This cover closes the outer side of a robotic mower's drive wheel. It keeps grass out, hides the axle nut, and comes off when the wheel has to be removed. Depths are in mm, inward from the wheel's outer plane, which lies 1.2 mm outside the edge of its rim.

- Wheel bore: ⌀176.
- Five catches in the bore, each 9 mm long, at ⌀174.6, with their undersides 13.8 deep.
- Ten radial ribs to stand on, 17 deep.
- The axle's end comes up to 7.3 deep in the middle, with a nut 13 across flats.
- Nothing may stand out more than 4 mm beyond the outer plane.
- Sun, rain, stones and knocks against walls.
- 40,000 a year; fitted by hand, without screws.

A bead all the way round, snapped under the five catches, spares the screws. The skirt is 17 mm deep and stands on the wheel's ribs. Its bead is 0.6 mm proud at ⌀175.6, with a step 13.9 mm below the face, just under the catches. It is held with 0.1 mm of play; the step is square, so prying it off needs testing. Below the bead the skirt tapers, to lead it past the catches.

It is injection moulded in ASA for the sun. A flat disc this wide would drum and warp, so five large and five small pockets, 6.5 mm deep, leave spokes between them. The back follows the front at about 2.4 mm, thinning to 1.8 mm in the pockets' sides, which keeps the wall fairly even and avoids sink marks.

The hub rises 2 mm and clears the axle's end; a ring on it adds 0.7 mm. One notch in the bead, 4 mm wide and 0.5 mm deep, takes the gate, so its stub cannot rub on the wheel. A plain flat of that depth would be 19 mm long, and nothing keeps the cover from turning: a catch that came to the flat would have next to nothing to hold, which would leave four. With the notch, each catch always keeps 5 mm of bead.

The part in FreeCAD (millimetres):

```python
"""Wheel cover. Its face lies at z = 0."""

import math
import FreeCAD as App
import Part
from FreeCAD import Vector

CAP_R, CAP_SKIRT, CAP_POCKET, CAP_WALL, SPOKES = 87.3, 17, 6.5, 2.4, 5
CAP_BEAD = 0.5
CAP_BEAD_DEPTH = 14.5
CAP_GATE = 4  # width of the gate's notch in the bead; a catch is 9 long
PETAL = [(23, 7), (38, 14), (53, 21), (78, 19.5), (80.5, 8)]  # half of a large pocket: along the radius, across
WEDGE = [(32, 3.6), (62, 11), (77.5, 20), (80.5, 6)]  # half of a small one
CAP_RING_R = 13
CAP_HUB = (25, 2)
CAP_NOTCH = (18, 3)


def cone(height, angle):
    """How much a drafted face leans over that height."""
    return height * math.tan(math.radians(angle))


def peg(x, y, root, tip, d, angle=1.0):
    """An upright boss or core pin from height root up to height tip, d across at its tip."""
    length = tip - root
    return Part.makeCone(d / 2 + cone(length, angle), d / 2, length, Vector(x, y, root))


def turned(profile):
    """An outline of radii and heights, turned about z."""
    points = [Vector(r, 0, z) for r, z in profile]
    face = Part.Face(Part.makePolygon(points + points[:1]))
    return face.revolve(Vector(0, 0, 0), Vector(0, 0, 1), 360)


def outline(points, out, z):
    """A closed anticlockwise outline at height z, moved out."""
    ring = [Vector(x, y, z) for x, y in points]
    moved = [p + w * out for p, w in zip(ring, outward(ring))]
    return Part.makePolygon(moved + moved[:1])


def slab(points, *levels):
    """A drafted prism on an anticlockwise outline. Each level is a height and how far the outline stands out there."""
    return Part.makeLoft([outline(points, out, z) for z, out in levels], True, True)


def around(shape, count, start=0):
    return [shape.rotated(Vector(0, 0, 0), Vector(0, 0, 1), start + k * 360 / count) for k in range(count)]


def outward(ring):
    """The level direction out of an anticlockwise ring at each corner, mitred."""
    ways = []
    for k, p in enumerate(ring):
        a, b = p - ring[k - 1], ring[(k + 1) % len(ring)] - p
        a, b = Vector(a.y, -a.x, 0).normalize(), Vector(b.y, -b.x, 0).normalize()
        ways.append((a + b) * (1 / (1 + a.dot(b))))
    return ways


def cap_pockets(wall):
    """The pockets between the spokes of a wheel cover; with wall, their backs."""
    pockets = []
    for half, phase, lean in ((PETAL, 180 / SPOKES, 4.4), (WEDGE, 0, 3)):
        points = [(u, -v) for u, v in half] + half[::-1]
        bottom = -CAP_POCKET - wall
        pocket = slab(points, (CAP_HUB[1] + 0.5, 1.2 + 0.6 * wall), (bottom, 0.4 + 0.6 * wall - lean))
        edges = [e for e in pocket.Edges if e.BoundBox.ZMax < bottom + 0.1]
        pockets += around(pocket.makeFillet(CAP_WALL / 2 + wall, edges), SPOKES, phase)
    return pockets


def cap_hub(wall):
    """The raised hub of a wheel cover, notched where each spoke leaves it; with wall, its back."""
    (r, rise), (start, half) = CAP_HUB, CAP_NOTCH
    hub = turned([(0, -wall - 0.5), (r + 0.5 - wall, -wall - 0.5), (r - 2 - wall, rise - wall), (0, rise - wall)])
    notch = slab([(start, -half), (r + 3, -half - 2.5), (r + 3, half + 2.5), (start, half)],
                 (-wall - 1, 0.6 * wall - 0.5), (rise + 1, 0.6 * wall + 1.5))
    return hub.cut(around(notch, SPOKES))


def root_edges(body):
    """The inside corners at the back of the face: around the pockets and along the skirt, but not the rim of the hub's recess."""
    recess = CAP_HUB[0] - CAP_WALL
    return [e for e in body.Edges
            if all(abs(v.Z + CAP_WALL) < 0.001 for v in e.Vertexes)
            and max(math.hypot(v.X, v.Y) for v in e.Vertexes) > recess + 0.1]


cover = turned([(0, 0), (0, -CAP_SKIRT), (CAP_R - 0.8, -CAP_SKIRT), (CAP_R + CAP_BEAD, -CAP_BEAD_DEPTH),
                (CAP_R + CAP_BEAD - 0.02, 0.6 - CAP_BEAD_DEPTH),
                (CAP_R - 0.1, 0.6 - CAP_BEAD_DEPTH),
                (CAP_R - 0.3, -1.2), (CAP_R - 1.5, 0)])

# a notch in the bead keeps the gate's stub off the wheel
cover = cover.cut(Part.makeBox(1, CAP_GATE, 4, Vector(CAP_R, -CAP_GATE / 2, -CAP_BEAD_DEPTH - 2)))

cover = cover.fuse(cap_hub(0))
cover = cover.cut(cap_pockets(0))

core = peg(0, 0, -CAP_SKIRT - 1, -CAP_WALL, 2 * (CAP_R - CAP_WALL - 0.4)).fuse(cap_hub(CAP_WALL))
cover = cover.cut(core.cut(cap_pockets(CAP_WALL)))
cover = cover.makeFillet(CAP_WALL / 2, root_edges(cover))

ring = turned([(CAP_RING_R - 3, -0.5), (CAP_RING_R + 0.4, -0.5), (CAP_RING_R - 0.7, 0.7), (CAP_RING_R - 1.9, 0.7)])
cover = cover.fuse(ring.translated(Vector(0, 0, CAP_HUB[1])))

result = cover
Part.show(result)
```
